This spindle holds ER25 collets (mouth 25 mm, 8 degrees a side) in a driven tool holder and takes a nut with M32x1.5 thread; it carries 30 Nm, 2,000 N along its axis and 1,500 N across, 40 mm ahead of its mouth, with 80 bar of coolant passing through to the tool. Behind the mouth come a lip seal for 30 mm diameter at 21.8 to 25.8 mm, a bearing of 25 mm bore at 26.5 to 38.5, a shim at 39.5 to 42, a bevel gear with a 19 mm hexagon hole to 56, a spacer to 87.75 and a bearing of 15 mm bore to 98.75, all from the shim onward clamped by a hollow M10x1 screw with an 8 mm sealing stem that reaches forward to 82.75. The nut is tightened with 100 Nm while the spindle is held by a hook wrench with a 4 mm pin; 300 a year.

The collet taper, the seal land and the bearing seats all need hard ground surfaces, so it is turned from 16MnCr5, carburised and ground, with the tail thread left soft.

The side load stresses it most at the front of the gear's hexagon. The bearings act about 65 mm apart, so the tail one pushes back with 1,600 N, 53 mm behind that section. The bending there is 1,600 x 53 / 750 mm³ = 113 MPa, which is comfortable.

Diameters step down toward the tail, so everything behind the collar slides on from behind. The shim seats on a shoulder at 39.5 mm with a 0.75 mm root radius. The spindle ends at 97.75 mm, 1 mm inside the last bearing, so the screw clamps the stack.

A 45 mm collar behind the nut has two 4.5 mm holes for the wrench and shields the seal from chips. A 4 mm bore carries the coolant. An M5 thread at the foot of the taper takes a set screw that shuts the bore when plain collets are used.

CAD program (build123d, mm):

```python
"""Spindle."""

from collections import namedtuple
from math import radians, tan
from build123d import *

Holes = namedtuple("Holes", "places along d depth thread counterbore countersink reamed", defaults=(None, None, None, False))
X = Vector(1, 0, 0)
Z = Vector(0, 0, 1)
PLAY, TIGHT, GAP, EDGE = 0.02, 0.01, 0.1, 0.5  # slip fit; k5 bearing seat; margin for finding the shoulder's edge; usual chamfer
ROOT_R = 0.75  # in the corner of the shim's shoulder
LEAD, LEAD_D = 0.7, 0.8  # 30 degree lead-in for bearings and seals: its length, and what it takes of the diameter
POINT = 0.18
REAR = 55.5
NOSE_BEARING, TAIL_BEARING = (25, 42, 12, 12, 9), (15, 35, 11.75, 11, 10)
NOSE_SEAL = (30, 37, 4)
JOURNAL = NOSE_BEARING[0] + TIGHT
DRAW = 1  # a shaft ends so far short of what is clamped on it
SHIM = (20.6, 25, 2.5)
SPUR_M = 1.5
SPUR_TEETH = 20
OFFSET = SPUR_M * SPUR_TEETH
BEVEL_HEX = 19
BEVEL_SEAT_D = 20.5
HEEL = 22
HUB_END = 8
COVER_X = -13
COVER_STEP = (39.6, 5)  # step in the front cover, ahead of the nose bearing: its bore, and its floor's distance from the cover's front
BEARING_X = COVER_X + COVER_STEP[1] + EDGE
MOUTH_X = -34
ER_D = 25
ER_DEPTH = 30
ER_TAPER = 2 * tan(radians(8))
NOSE_D = 32
NOSE_RELIEF = (29.8, 2.15)
COLLAR_D, COLLAR_FROM, COLLAR_TO = 45, 14, 20.7
SEAT_FROM = BEARING_X - MOUTH_X
SPIGOT_L = 2.5
TAIL_X = REAR - SPIGOT_L + TAIL_BEARING[2]  # back of that bearing's cone
SHOULDER = OFFSET - HEEL - SHIM[2] - MOUTH_X
SPINDLE_HEX, SPINDLE_L = [OFFSET - h - DRAW - MOUTH_X for h in (HEEL, HUB_END)], TAIL_X - DRAW - MOUTH_X
WAIST_D, TAIL_FROM, SPINDLE_BORE = 18.9, 83.5, 4
STEM_D = 8
TAIL_THREAD = (10, 1, 8.5)
TAIL_L = 16
WRENCH_HOLES = [Holes([(s * COLLAR_D / 2, 0, (COLLAR_FROM + COLLAR_TO) / 2)], -s * X, 4.5, 3.5) for s in (-1, 1)]
BLANKING_HOLE = Holes([(0, 0, ER_DEPTH)], Z, 4.2, 7, (5, 0.8, 5.5))  # a set screw here shuts the spindle off for plain collets
TAIL_HOLE = Holes([(0, 0, SPINDLE_L)], -Z, 9, 10.5, (*TAIL_THREAD[:2], 9))
TAIL_BORE = [(TAIL_HOLE.d, SPINDLE_L - TAIL_HOLE.depth), (STEM_D, SPINDLE_L - TAIL_HOLE.depth - 1),
             (STEM_D, SPINDLE_L - TAIL_L), (SPINDLE_BORE, SPINDLE_L - TAIL_L)]


def spun(*points, mode=Mode.ADD, on=Plane.XY):
    """Revolves an outline of (diameter, z) about the normal of a plane."""
    with BuildSketch(on.location * Plane.XZ.location) as outline:
        Polygon(*[(d / 2, z) for d, z in points], align=None)
    revolve(outline.sketch, Axis(on.origin, on.z_dir), mode=mode)


def drill(*groups):
    """Sinks each group of holes, with its point, thread, counterbore and countersink."""
    for h in groups:
        steps = [step for step in (h.counterbore, h.thread and h.thread[::2], (h.d, h.depth)) if step]
        mouth = h.countersink or steps[0][0]
        wall, top = [(mouth, 0)] * bool(h.countersink), (mouth - steps[0][0]) / 2
        for d, depth in steps:
            wall, top = [*wall, (d, top), (d, depth)], depth
        for place in h.places:
            spun((0, -h.d), (mouth, -h.d), *wall, (0, h.depth + (0 if h.reamed else POINT * h.d)),
                 mode=Mode.SUBTRACT, on=Plane(place, z_dir=h.along))


def hex_seat(flats, start, end):
    """Mills six flats on a round seat."""
    with BuildSketch(Plane.XY.offset(start)) as waste:
        Circle(flats)
        RegularPolygon((flats - PLAY) / 2, 6, major_radius=False, mode=Mode.SUBTRACT)
    extrude(waste.sketch, end - start, mode=Mode.SUBTRACT)


start, end = SPINDLE_HEX
neck, neck_at = NOSE_RELIEF[0], COLLAR_FROM - NOSE_RELIEF[1]
land, tail, throat = NOSE_SEAL[0], TAIL_BEARING[0] + TIGHT, ER_D - ER_TAPER * ER_DEPTH
with BuildPart() as spindle:
    spun((ER_D, 0), (NOSE_D - 2, 0), (NOSE_D, 1), (NOSE_D, neck_at), (neck, neck_at), (neck, COLLAR_FROM),
         (COLLAR_D - 2 * EDGE, COLLAR_FROM), (COLLAR_D, COLLAR_FROM + EDGE), (COLLAR_D, COLLAR_TO),
         (land, COLLAR_TO), (land, SEAT_FROM - LEAD), (land - LEAD_D, SEAT_FROM),
         (JOURNAL, SEAT_FROM), (JOURNAL, SHOULDER - LEAD), (JOURNAL - LEAD_D, SHOULDER),
         (BEVEL_SEAT_D, SHOULDER), (BEVEL_SEAT_D, end), (WAIST_D, end + 1), (WAIST_D, TAIL_FROM - 2),
         (tail, TAIL_FROM), (tail, SPINDLE_L - LEAD), (tail - LEAD_D, SPINDLE_L),
         (TAIL_HOLE.d, SPINDLE_L), *TAIL_BORE, (SPINDLE_BORE, ER_DEPTH), (throat, ER_DEPTH))
    fillet(spindle.edges().filter_by_position(Axis.Z, SHOULDER - GAP, SHOULDER + GAP).sort_by(SortBy.LENGTH)[0], ROOT_R)
    hex_seat(BEVEL_HEX, start, end + 1)
    drill(*WRENCH_HOLES, BLANKING_HOLE, TAIL_HOLE)

result = spindle.part
```
